A small stepper on top of a mounting shelf turns a selector valve below it, and the controller has to find one known angle of its 5 mm D-shaft after switching on. All heights are below the shelf's underside: a slotted light barrier has its gap from 2.7 to 5.1 mm, closed beyond 13.2 mm from the shaft's axis, with its beam at 10.5 mm; a 12 mm shaft coupling begins at 9.5 mm. The shaft turns at up to one revolution a second in a dry space, and 1,000 sets are built a year.

The sensor needs an opaque disc with one gap in it, fixed firmly to the shaft. I make disc and hub in one piece, so the mark cannot slip against its hub.

The rim is 24 mm across, which covers the beam and stays 1.2 mm clear of the closed end of the slot. It is 1.4 mm thick and runs in the middle of the 2.4 mm gap, with 0.5 mm on each side. A 1.5 mm hole at 10.5 mm radius lets the beam through at one place in the turn.

The hub has the coupling's 12 mm diameter and ends 0.2 mm above it. An M3 set screw in its side bears on the shaft's flat, which also fixes the angle.

Aluminium is opaque, light and quick to turn. The bore is reamed in the same chucking as the rim is turned, so the rim runs true in its narrow slot.

The part in FreeCAD (millimetres):

```python
"""Home disc. Sits on the motor's shaft; the home sensor looks through its hole.

z runs up along the shaft's axis; the shelf's underside lies at z = 322.
"""

import FreeCAD as App
import Part
from FreeCAD import Vector

RIGHT = Vector(1, 0, 0)
DOWN = Vector(0, 0, -1)
HUB_D = 12
DISC_ZS = (312.7, 318.8)
COLLAR_R = 12
HUB_SCREW_ZS = (315, 309.5, 301.5)  # set screws of the disc and of the coupling's two hubs
SHAFT_D = 5

low, high = DISC_ZS
hub = Part.makeCylinder(HUB_D / 2, high - 1.4 - low, Vector(0, 0, low))
collar = Part.makeCylinder(COLLAR_R, 1.4, Vector(0, 0, high - 1.4))
disc = hub.fuse(collar).removeSplitter()

disc = disc.cut(Part.makeCylinder(SHAFT_D / 2, high - low + 2, Vector(0, 0, low - 1)))
disc = disc.cut(Part.makeCylinder(3 / 2, COLLAR_R, Vector(-COLLAR_R, 0, HUB_SCREW_ZS[0]), RIGHT))
disc = disc.cut(Part.makeCylinder(1.5 / 2, 2, Vector(COLLAR_R - 1.5, 0, high), DOWN))

result = disc.removeSplitter()
Part.show(result)
```
